The robot's head is two thin plastic shells, front and back, screwed together at four points of their seam. Design the piece inside that carries both on the neck.

Datum: the neck's axis at the top of its flange. The flange is 76 mm across, with four M5 threads on a 60 mm circle, at 45 degrees to straight ahead, and a cable comes up its middle through a tube of 25 mm bore. The shells are 2.7 mm thick and have 3.4 mm screw holes. Two are in the chin: 107 mm to each side, 79 ahead, 7 up; the skin there faces 33 degrees downward and 65 degrees round from straight ahead. One is in the nape: 107 behind, 52 up, facing 11 degrees downward. The eyes' bracket stands on your piece, held by two M3 screws 34 mm to each side and 56 ahead.

Somebody may shove the back of the crown forward with 100 N, 191 mm up. 120 a year.

Three screw points at two heights can be reached from one flat blank. I laser-cut 3 mm steel and bend two short tabs up to the chin and a tail up to the nape. Each tab lies square to its screw and is 16 mm wide, since a flat tab in a round shell touches at its corners. M3 threads are tapped in the tabs, so nobody has to hold a nut inside the closed head.

The shove makes 100 × 0.191 = 19 N m. Chin and nape lie 186 mm apart, so each takes about 103 N up or down. The tail has the long lever, 69 mm from the flange's edge. At 44 mm wide that gives about 107 MPa, and 186 at most if the nape also takes the whole forward push, 52 mm up. The steel yields at 235.

The middle is a plate on the flange, with four 5.5 mm holes and a 25 mm hole for the cable. It runs forward between the chin tabs, and the eyes' bracket gets its flat seat and two M3 threads there.

The model, in FreeCAD:

```python
"""Head foot. The origin is the head's centre, with -y ahead and z up; the brief's datum, the neck's axis at the top of its flange, lies at (0, 30, -77)."""

import math
import FreeCAD as App
import Part
from FreeCAD import Vector

SIDES = (1, -1)  # left, right
CLEAR = {2.2: 2.4, 2.9: 3.4, 3: 3.4, 4: 4.5, 5: 5.5, 6: 6.6, 8: 9}  # ISO 273 clearance holes
HEAD_Y = -30
HEAD_Z = 963
HEAD_A = 139
HEAD_B = 132
HEAD_WALL = 2.7
HEAD_SEAM = 0.4
FOOT_T, FOOT_HUB, FOOT_TAIL, FOOT_TAIL_Y, NAPE_SCREW = 3, 76, 44, 46, -25
FOOT_TAB, FOOT_TAB_ENDS, FOOT_TAB_SAG, FOOT_STUB = 16, (10, 6), 0.45, 8  # a flat tab lies on its corners in the ball
CHIN_SCREW = (107, -70)
EYE_FOOT_SCREW = (34, -56)
NECK_D = 30
NECK_WALL = 2.5
NECK_Z1 = 886
NECK_PCD = 60
UP = Vector(0, 0, 1)


def sin(degrees):
    return math.sin(math.radians(degrees))


def cos(degrees):
    return math.cos(math.radians(degrees))


def ring_of(pcd, count, first=0):
    return [(pcd / 2 * cos(first + k * 360 / count), pcd / 2 * sin(first + k * 360 / count)) for k in range(count)]


def around(centres, pattern):
    return [(x + u, y + v) for x, y in centres for u, v in pattern]


def seat(point, up=UP):
    """The place of a part whose z points along up."""
    return App.Placement(point, App.Rotation(UP, up))


def rod(d, z0, z1, at):
    return [Part.makeCylinder(d / 2, z1 - z0, Vector(x, y, z0)) for x, y in at]


def bore(places, d, deep, above=1):
    """Holes that go down from each place."""
    return [Part.makeCylinder(d / 2, deep + above, place.multVec(UP * -deep), place.Rotation.multVec(UP)) for place in places]


def outline(points):
    return Part.Face(Part.makePolygon([*points, points[0]]))


def folded(points, t, width, across):
    """A strip bent up along this middle line, with inside radii of one thickness."""
    ways = [(b - a).normalize() for a, b in zip(points, points[1:])]
    pairs = list(zip([ways[0], *ways], [*ways, ways[-1]]))
    shifts = [across.cross(a + b) * (t / 2 / (1 + a.dot(b))) for a, b in pairs]
    inner = [p + s for p, s in zip(points, shifts)]
    outer = [p - s for p, s in zip(points, shifts)]
    section = outline(inner + outer[::-1])
    strip = section.translated(across * (-width / 2)).extrude(across * width)
    for corners, r in ((inner[1:-1], t), (outer[1:-1], 2 * t)):
        bends = [e for e in strip.Edges if any(e.CenterOfMass.distanceToPoint(c) < 0.01 for c in corners)]
        strip = strip.makeFillet(r, bends)
    return strip


NECK_HOLES = ring_of(NECK_PCD, 4, 45)
EYE_FOOT_SCREWS = [(s * EYE_FOOT_SCREW[0], EYE_FOOT_SCREW[1]) for s in SIDES]


def head_seat(x, z):
    """On the face, square to the skin."""
    a, b = HEAD_A, HEAD_B
    y = -a * math.sqrt(max(1 - (x / a) ** 2 - (z / b) ** 2, 0))
    return seat(Vector(x, y, z), Vector(x / a ** 2, y / a ** 2, z / b ** 2).normalize())


CHIN_SEATS = [head_seat(s * CHIN_SCREW[0], CHIN_SCREW[1]) for s in SIDES]
NAPE_SEAT = App.Placement(Vector(0, 0, 0), App.Rotation(UP, 180)) * head_seat(0, NAPE_SCREW)
FOOT_SEATS = [*CHIN_SEATS, seat(Vector(0, HEAD_SEAM, 0)) * NAPE_SEAT]
FOOT_Z = NECK_Z1 - HEAD_Z
FOOT_TABS = [place * seat(Vector(0, 0, -HEAD_WALL - FOOT_TAB_SAG)) for place in FOOT_SEATS]


def foot_tab(place):
    """The ways out and across of the upright plane through a tab, and in it the tab's middle under the screw and its way up."""
    out = Vector(place.Base.x, place.Base.y, 0).normalize()
    across = out.cross(UP)
    middle = place.multVec(Vector(0, 0, -FOOT_T / 2))
    return out, across, middle, across.cross(place.Rotation.multVec(UP))


def make_head_foot():
    """A plate on the neck flange; two tabs are screwed into the chin and a bent tail into the nape, so that it carries both shells"""
    t, z, neck, (below, above) = FOOT_T, FOOT_Z + FOOT_T / 2, (0, -HEAD_Y), FOOT_TAB_ENDS

    out, across, middle, up = foot_tab(FOOT_TABS[2])
    root, knee = Vector(0, neck[1] + FOOT_TAIL_Y, z), middle - up * below
    tail = folded([root - out * FOOT_STUB, root, knee, middle + up * above], t, FOOT_TAIL, across)
    slope, long = (knee - root).normalize(), (knee - root).Length
    normal = across.cross(slope)
    half = [(FOOT_TAIL / 2, -long), (FOOT_TAIL / 2, t), (FOOT_TAB / 2, long - 2 * t), (FOOT_TAB / 2, 2 * long)]
    blank = outline([root + across * x + slope * y for x, y in half + [(-x, y) for x, y in half[::-1]]])
    tail = tail.common(blank.translated(normal * -long).extrude(normal * (2 * long)))

    tabs = []
    for place in FOOT_TABS[1::-1]:
        out, across, middle, up = foot_tab(place)
        heel = middle - up * ((middle.z - z) / up.z)
        tabs.append(folded([heel - out * (2 * FOOT_STUB), heel, middle + up * above], t, FOOT_TAB, across))
    ends = [heel - out * FOOT_STUB + across * (s * FOOT_TAB / 2) for s in SIDES]
    half = [*[(p.x, p.y) for p in ends], (FOOT_HUB / 2, neck[1] + FOOT_TAIL / 2), (FOOT_TAIL / 2, root.y - FOOT_STUB)]
    plate = outline([Vector(x, y, FOOT_Z) for x, y in half + [(-x, y) for x, y in half[::-1]]]).extrude(UP * t)
    foot = plate.multiFuse([*tabs, tail]).removeSplitter()

    holes = bore(FOOT_TABS, 3, 2 * t)
    for d, points in ((3, EYE_FOOT_SCREWS), (CLEAR[5], NECK_HOLES), (NECK_D - 2 * NECK_WALL, [(0, 0)])):
        holes += rod(d, FOOT_Z, FOOT_Z + t, around([neck], points))
    for hole in holes:
        foot = foot.cut(hole)
    return foot.removeSplitter()


result = make_head_foot()
Part.show(result)
```
